One circuit board splits a robot's tether into six branches. This part mounts it on a strut and takes the tether's pull.

Datum: the strut's axis and the screw hole in its wall.

- The strut is 10 mm in diameter; the screw is a 2.9 mm tapping screw.
- The board is 44 × 32 × 1.6 mm, lengthwise on the strut and centred on the hole. It faces 72° round from the screw, clockwise as seen from the end where the tether arrives, its underside 18 mm from the axis. Two 2.2 mm screws hold it, 17 mm either side of its centre. Solder pins stick out below, under the tether's socket on the centreline and under three branch sockets 12 mm to each side of it.
- Two tether leads, 4 and 2.5 mm thick, arrive over one end and plug in from above. A cable tie, 2.5 × 1 mm, must hold them before the plug.
- As the robot folds, another strut's guard comes in across the long edge on the screw's side, with up to 23 N. It must not reach the board.

Five are needed a year.

A 16 mm collar, 12 mm long, grips the strut, with an 8 mm boss for its screw. From it a web, 5 mm thick and 8 mm deep, runs under the board and carries two 6 mm posts. The web stays 3 mm below the board, clear of the solder pins.

Past the board's end the web turns up into a post that reaches 20 mm above the board's underside. The leads lie on its top bar, and the tie passes through a slot below, so the tether pulls on the holder and the leads have height to curve down into the plug.

A 2 mm rim stands 0.5 mm outside the threatened edge, on two flat arms from the posts. The arms are 3 mm thick. Shared by both, 23 N gives 14 MPa; over one arm alone it is 23 × 14.5 / (8 × 3² / 6) = 28 MPa, which PA12 bears. With 2 mm arms, one alone would come to about 63 MPa, more than PA12 bears.

The arms, and an 8 mm strip that joins them behind the rim, pass below three of the board's branch sockets. They lie 3 mm under the board, level with the web's top; flat against it, they would leave the solder pins there no room and keep the board off its posts. The rim reaches 4 mm above the board's underside, so it stands 7 mm above the strip. A push of 23 N on its top edge, spread over 8 mm of its length, gives 23 × 7 / (8 × 2² / 6) = 30 MPa at its root.

Two sensor leads run along the strut under the strip. At the end away from the tether they climb 4 to 5 mm too early and would meet it, so the designer of the wiring is asked to start their climb 6 mm further on.

Five pieces that reach out in three directions suit powder printing.

CAD program (FreeCAD, mm):

```python
"""Bus holder."""

import FreeCAD as App
import Part
from FreeCAD import Vector

PLAY, LEAD = 0.2, 0.5  # a side on printed fits; gap round the tie and beside the board
SMALL_SCREW = (2.2, 6.5, 4.2, 1.8)
SMALL_PILOT = 1.7
FRAME_PILOT = 2.3
SCREW_SEAT, SCREW_BOSS_D = 10, 8  # a frame screw forms its thread in 5 mm of nylon and in the strut's wall, and locks as a cross pin
TUBE_D = 10
SOCKET_D = 16
BOARD_POST_D = 6
HOLDER_L = 12
HOLDER_POSTS = (-17, 17)
HOLDER_H = 18
HOLDER_ANGLE = 72
HOLDER_WEB, ANCHOR_X, ANCHOR_W, ANCHOR_TOP, ANCHOR_BAR = (5, 8), -27, 8, 20, 3  # the tether is tied to a post beside the board
BUS_BOARD = (44, 32, 1.6)
FENDER_T, FENDER_H, FENDER_ARM_W, FENDER_ARM_T = 2, 4, 8, 3  # another strut's guard meets this rim before the board and its plugs; one arm alone can take its push
TIE_W = 2.5
TIE_T = 1
Z = Vector(0, 0, 1)


def radial(z, radius):
    """Seat of a screw that goes into the strut's wall."""
    return App.Placement(Vector(radius, 0, z), App.Rotation(Vector(0, 1, 0), 90))


# x runs along the strut, z points away from it
seat_turn = App.Rotation(Z, HOLDER_ANGLE) * App.Rotation(Vector(1, 0, 1), 180)
BUS_SEAT = App.Placement(seat_turn.multVec(Vector(0, 0, HOLDER_H)), seat_turn)

thick, deep = HOLDER_WEB
under, end = -3, ANCHOR_X - ANCHOR_W / 2  # the web clears the board's pins
fender = BUS_BOARD[1] / 2 + LEAD

# the seams of socket and bore face the web, clear of the screw
socket = Part.makeCylinder(SOCKET_D / 2, HOLDER_L, Vector(0, 0, -HOLDER_L / 2)).rotated(Vector(), Z, HOLDER_ANGLE)
bore = Part.makeCylinder(TUBE_D / 2 + PLAY, HOLDER_L + 2, Vector(0, 0, -HOLDER_L / 2 - 1)).rotated(Vector(), Z, HOLDER_ANGLE)
boss = Part.makeCylinder(SCREW_BOSS_D / 2, SCREW_SEAT).transformed(radial(0, 0).toMatrix())

# web and anchor post, in the frame of the seat; the web's underside sinks into the socket's wall
web = Part.makeBox(HOLDER_POSTS[1] - end, thick, deep, Vector(end, -thick / 2, under - deep))
anchor = Part.makeBox(ANCHOR_W, thick, ANCHOR_TOP - under, Vector(end, -thick / 2, under))
slot_w, slot_h = TIE_W + 2 * LEAD, TIE_T + LEAD
slot = Part.makeBox(slot_w, thick + 2, slot_h,
                    Vector(ANCHOR_X - slot_w / 2, -thick / 2 - 1, ANCHOR_TOP - ANCHOR_BAR - slot_h))  # slot for the tie
anchor = anchor.cut(slot)

# arms and strip clear the board's pins too
arm_z = under - FENDER_ARM_T
rim = Part.makeBox(BUS_BOARD[0], FENDER_T, FENDER_ARM_T - under + FENDER_H, Vector(-BUS_BOARD[0] / 2, fender, arm_z))
strip = Part.makeBox(BUS_BOARD[0], FENDER_ARM_W, FENDER_ARM_T, Vector(-BUS_BOARD[0] / 2, fender - FENDER_ARM_W, arm_z))
arms = [Part.makeBox(FENDER_ARM_W, fender - FENDER_ARM_W + thick / 2, FENDER_ARM_T,
                     Vector(x - FENDER_ARM_W / 2, -thick / 2, arm_z))
        for x in HOLDER_POSTS]

# the posts' seams lie on the side away from the arms
posts = [Part.makeCylinder(BOARD_POST_D / 2, deep - under, Vector(x, 0, under - deep)).rotated(Vector(x, 0, 0), Z, -90)
         for x in HOLDER_POSTS]
pilots = [Part.makeCylinder(SMALL_PILOT / 2, SMALL_SCREW[1], Vector(x, 0, -SMALL_SCREW[1])) for x in HOLDER_POSTS]

carrier = web.multiFuse([anchor, strip, rim] + arms + posts).removeSplitter()
for pilot in pilots:
    carrier = carrier.cut(pilot)
carrier = carrier.transformed(BUS_SEAT.toMatrix())

holder = socket.fuse(boss).fuse(carrier)
frame_pilot = Part.makeCylinder(FRAME_PILOT / 2, SCREW_SEAT + 1).transformed(radial(0, 0).toMatrix())

result = holder.cut(bore).cut(frame_pilot)
Part.show(result)
```
